A drone's HDPE liquid tank needs the same threaded opening at its filler and, upside down, at its sump. Heights are from the tank's outer surface. The wall is 3.5 mm thick with an 85 mm hole, and the joint must stay tight for good. An M90 x 3 screw cap, 14 mm deep inside, presses a 2 mm rubber gasket of 50 Shore A against the opening's end; a hand gives about 5 N m. At the filler, a basket strainer hangs inside: 78 mm across under a rim 82.4 mm wide and 1 mm thick, which must not disturb the seal. Crop chemicals wet every surface. Two per craft make 240 a year.

Welding is the surest permanent joint in HDPE, so the neck is HDPE too, turned from thick tube and spin-welded. A spigot of 84.6 mm centres it in the hole, and a 98 mm flange, 4 mm thick, covers the edge by 6.5 mm all round.

The bore is 80 mm, so the basket passes. At the mouth, a recess 83 mm wide and 1.5 mm deep sinks the basket's rim below the sealing face.

The neck stands 18 mm high. With the gasket squeezed to 1.7 mm, the cap stops 1.7 mm short of the flange, so all its force goes into the seal. The end is chamfered to leave a land only 1.5 mm wide; a hand's torque can then sink it 15% into the rubber. A 4 mm relief under the thread gives the threading tool room to run out.

The model, in FreeCAD:

```python
"""Tank neck. A threaded neck, spin-welded into the filler and into the sump."""

import FreeCAD as App
import Part
from FreeCAD import Vector

LEAD_IN = 0.5
TANK_WALL = 3.5
NECK_THREAD = 90
NECK_BORE = 80
NECK_H = 18
NECK_FLANGE = 98
NECK_FLANGE_H = 4
NECK_HOLE = 85
RELIEF = 4
NECK_LAND = 1.5
BASKET_SEAT = (83, 1.5)


def section(points):
    """Half the section of a round piece, from radii and heights."""
    corners = [Vector(r, 0, z) for r, z in points]
    return Part.Face(Part.makePolygon(corners + corners[:1]))


def neck_profile():
    b, t, spigot, (seat, deep) = NECK_BORE / 2, NECK_THREAD / 2, NECK_HOLE / 2 - 0.2, BASKET_SEAT
    edge = t - seat / 2 - NECK_LAND
    return [(b, -TANK_WALL), (spigot - LEAD_IN, -TANK_WALL), (spigot, LEAD_IN - TANK_WALL), (spigot, 0), (NECK_FLANGE / 2, 0), (NECK_FLANGE / 2, NECK_FLANGE_H),
            (t - 2, NECK_FLANGE_H), (t - 2, NECK_FLANGE_H + RELIEF), (t, NECK_FLANGE_H + RELIEF), (t, NECK_H - edge), (t - edge, NECK_H),
            (seat / 2, NECK_H), (seat / 2, NECK_H - deep), (b, NECK_H - deep)]


neck = section(neck_profile()).revolve(Vector(0, 0, 0), Vector(0, 0, 1), 360)

result = neck
Part.show(result)
```
